Inside a toy's gearbox one rotating part has to move a sliding plate to and fro and drive a slower gear as well.

Datum: the part's axis at the underside of the gearbox lid, z up.
- Shaft: steel, 2 mm, knurled to 2.07 mm, coming from below and ending at z 1.7. It drives the part.
- Lid: a recess 11.6 across up to z 0.9, then a bore 9.15 across up to z 2.5. The part must not rise through it.
- Slower gear: 38 teeth, module 0.5, 20°, profile shift -0.3, at z -2.4 to -0.4, centre 12.5 away. It turns at 12/38 of this part's speed.
- Plate: z 3.7 to 5.7, with a cross slot 3.6 wide. It must travel ±2.6.
- A spring 4.6 across pushes up from z -2.8 with about 4 N. Its lower end bears, through a clutch, on the same shaft.
- Torque up to 25 N·mm at 123 rpm, for 200,000 toys a year.

Gear, bearing and crank pin are stacked in one acetal moulding, which runs on the nylon lid and in the plate's slot.

At the bottom are 12 teeth, 2.7 mm tall, so they cover the slower gear's 2 mm face. Their profile shift of +0.3 matches the gear's -0.3 and keeps the centres at 12.5 mm. Above them a flange 11 mm across stays under the lid, with 0.2 mm of play. The spring's push doesn't reach it, but runs through the press fit into the shaft and back to the spring's lower end.

A drum of 9 mm turns in the lid's bore and supports the part close to the pin. The pin is 3.4 mm across at 2.6 mm from the axis, so its edge reaches 4.3 mm and just stays on the drum. At 25 N·mm it pushes with 25/2.6 = 9.6 N in mid-stroke, and harder toward the ends, where its lever shrinks. If the plate is held 10° before an end, the lever is 2.6 × sin 10° = 0.45 mm and the push 55 N, friction left out. Acting 1.15 mm above the drum, that bends the pin with 55 × 1.15/3.86 = 16 MPa, about a quarter of acetal's yield stress. The pin ends 0.3 mm below the top of the plate.

The press bore is blind and ends with the shaft, since the pin overlaps the shaft in plan. The drum is cored from above to even out its walls.

CAD program (CadQuery, mm):

```python
"""Crank.

The origin lies on its axis at the underside of the teeth, 2.8 below the lid's underside. The constants for heights count from the toy's floor, where the lid's underside is at 41.3.
"""

from math import acos, cos, pi, radians, sin, tan
import cadquery as cq

LEAD_IN = 0.3
SHAFT_D = 2
SHAFT_CHAMFER = 0.2
PRESS_BORE = 1.97
MODULE, PRESSURE, BACKLASH = 0.5, 20, 0.1  # the backlash comes off the larger gear of a pair
CRANK_TEETH = 12
TOOTH_FORM = {9: (0.4, 0.9), 10: (0.35, 0.95), 12: (0.3, 1), 32: (-0.4, 1), 36: (-0.4, 1), 38: (-0.3, 1), 40: (-0.35, 1)}  # profile shift, addendum
CRANK_Z = 38.5
CRANK_SHAFT_Z = 23
CRANK_SHAFT_L = 20
DRUM_TOP = 44.7
FLANGE_D, FLANGE_Z, FLANGE_TOP = 11, 41.2, 42  # keeps the crank under the lid
JOURNAL_D = 9
PIN_D = 3.4
CRANK_THROW = 2.6
SLIDER_Z = 45
SLIDER_T = 2
CRANK_PIN_TOP = SLIDER_Z + SLIDER_T - 0.3


def bore(x, y, d, mouth, end):
    """A pin hole with a lead-in at its mouth."""
    return turned(
        [(0, mouth), (d / 2 + LEAD_IN, mouth), (d / 2, mouth + LEAD_IN), (d / 2, end), (0, end)]
    ).translate((x, y, 0))


def peg(x, y, d, root, tip, lead):
    """An upright pin with a lead-in at its tip."""
    return turned(
        [(0, root), (d / 2, root), (d / 2, tip - lead), (d / 2 - lead, tip), (0, tip)]
    ).translate((x, y, 0))


def turned(points):
    """A solid of revolution about z through (radius, height) points."""
    return cq.Workplane("XZ").polyline(points).close().revolve(360, (0, 0), (0, 1))


def half_tooth(count, radius):
    """Half the angle of an involute tooth at a radius."""
    pressure = radians(PRESSURE)
    there = acos(min(MODULE * count / 2 * cos(pressure) / radius, 1))
    shift = TOOTH_FORM[count][0]
    at_pitch = (pi / 2 + 2 * shift * tan(pressure) - (BACKLASH / MODULE if shift < 0 else 0)) / count
    return at_pitch + tan(pressure) - pressure - tan(there) + there


def teeth(count):
    """The outline of a spur gear, with a tooth on +x."""
    shift, addendum = TOOTH_FORM[count]
    pitch = MODULE * count / 2
    root, tip = pitch - MODULE * (1.25 - shift), pitch + MODULE * (addendum + shift)
    start = max(root, pitch * cos(radians(PRESSURE)))
    radii = [start + (tip - start) * share for share in (0, 0.15, 0.5, 1)]
    foot = half_tooth(count, start)

    def at(radius, angle):
        return (radius * cos(angle), radius * sin(angle))

    outline = cq.Workplane("XY").moveTo(*at(root, -foot))
    for k in range(count):
        middle = 2 * pi * k / count
        rising = [at(r, middle - half_tooth(count, r)) for r in radii]
        falling = [at(r, middle + half_tooth(count, r)) for r in reversed(radii)]
        if start > root:
            outline = outline.lineTo(*rising[0])
        outline = (
            outline.spline(rising[1:], includeCurrent=True)
            .threePointArc(at(tip, middle), falling[0])
            .spline(falling[1:], includeCurrent=True)
        )
        if start > root:
            outline = outline.lineTo(*at(root, middle + foot))
        outline = outline.threePointArc(
            at(root, middle + pi / count), at(root, middle + 2 * pi / count - foot)
        )
    return outline.close()


def journal(bottom, top, pin, pin_d, pin_top):
    """A cored drum that runs in the gearbox lid, with a crank pin on it."""
    core = (
        cq.Workplane("XY", origin=(0, 0, top))
        .circle(JOURNAL_D / 2 - 1.2)
        .circle(SHAFT_D / 2 + 1.1)
        .extrude(-2.2)
    )
    pin_wall = cq.Workplane("XY", origin=(*pin, top)).circle(pin_d / 2 + 0.8).extrude(-2.2)
    return (
        peg(0, 0, JOURNAL_D, bottom, top, SHAFT_CHAMFER)
        .cut(core.cut(pin_wall))
        .union(peg(*pin, pin_d, top - 1, pin_top, LEAD_IN))
    )


flange = (
    cq.Workplane("XY", origin=(0, 0, FLANGE_Z - CRANK_Z))
    .circle(FLANGE_D / 2)
    .extrude(FLANGE_TOP - FLANGE_Z)
)

result = (
    teeth(CRANK_TEETH)
    .extrude(FLANGE_Z - CRANK_Z)
    .union(flange)
    .union(journal(FLANGE_TOP - CRANK_Z, DRUM_TOP - CRANK_Z, (0, CRANK_THROW), PIN_D, CRANK_PIN_TOP - CRANK_Z))
    .cut(bore(0, 0, PRESS_BORE, 0, CRANK_SHAFT_Z + CRANK_SHAFT_L - CRANK_Z))
)
```
